Deep in a breaker pole, a flexible copper strap must be clamped to the end of the moving contact stem, and an insulating push rod attached below it.
- Stem: M12 thread, 25 deep, facing down.
- Strap: 8 thick, 13.5 hole. A 3 mm conical washer goes under it.
- Rod: an M12 stud, 19 long with its first 4 mm unthreaded, on a shoulder 43 below the stem's face.
- The strap must be tightened before the rod goes in, with a socket from below. The strap hangs beside the axis and leaves a radius of 16 for it.
- The joint pushes and pulls with up to 3.3 kN over 10,000 operations.
- 4,500 are needed a year.

Strap and rod have to be fastened one after the other on the same axis, so one piece does both: a stud above, a hexagon body with a threaded hole below. Turned from 19 mm hexagon bar, it needs no milling for the spanner, and a common socket, about 27 across, passes the strap.

The body is 32 long, which is the 43 mm less strap and washer. The upper M12 thread is 30 long; 11 pass through washer and strap and 19 engage the stem. The lower hole is 24 deep, so the 19 mm stud seats on its shoulder before it bottoms. Its first 4 mm are opened to 12.5, over the stud's plain neck, and 8 mm of solid steel remain above the hole.

C45 is ample: 3.3 kN on the 84 mm² of an M12 thread is 39 MPa. The hexagon still has 190 mm² round the opened hole. The bolt is zinc plated.

CAD program (FreeCAD, mm):

```python
"""Strap bolt. It clamps the strap to the moving stem while a socket can still reach it; the rod's stud is then screwed into its body."""

import math
import FreeCAD as App
import Part
from FreeCAD import Vector

STRAP_BOLT, STRAP_BOLT_TAP = (19, 32, 30), (4, 24)  # flats, body, thread; its own thread, from and to

(flats, body, length), (start, end) = STRAP_BOLT, STRAP_BOLT_TAP

corner = flats / 2 / math.cos(math.radians(30))
points = [
    Vector(corner * math.cos(math.radians(60 * k)), corner * math.sin(math.radians(60 * k)), 0)
    for k in range(6)
]
hexagon = Part.Face(Part.makePolygon(points + points[:1]))
bolt = hexagon.extrude(Vector(0, 0, body))

thread = Part.makeCylinder(6, length - 1, Vector(0, 0, body))
nose = Part.makeCone(6, 5, 1, Vector(0, 0, body + length - 1))
bolt = bolt.multiFuse([thread, nose]).removeSplitter()

bolt = bolt.cut(Part.makeCylinder(6, end))
bolt = bolt.cut(Part.makeCylinder(6.25, start))

result = bolt.removeSplitter()
Part.show(result)
```
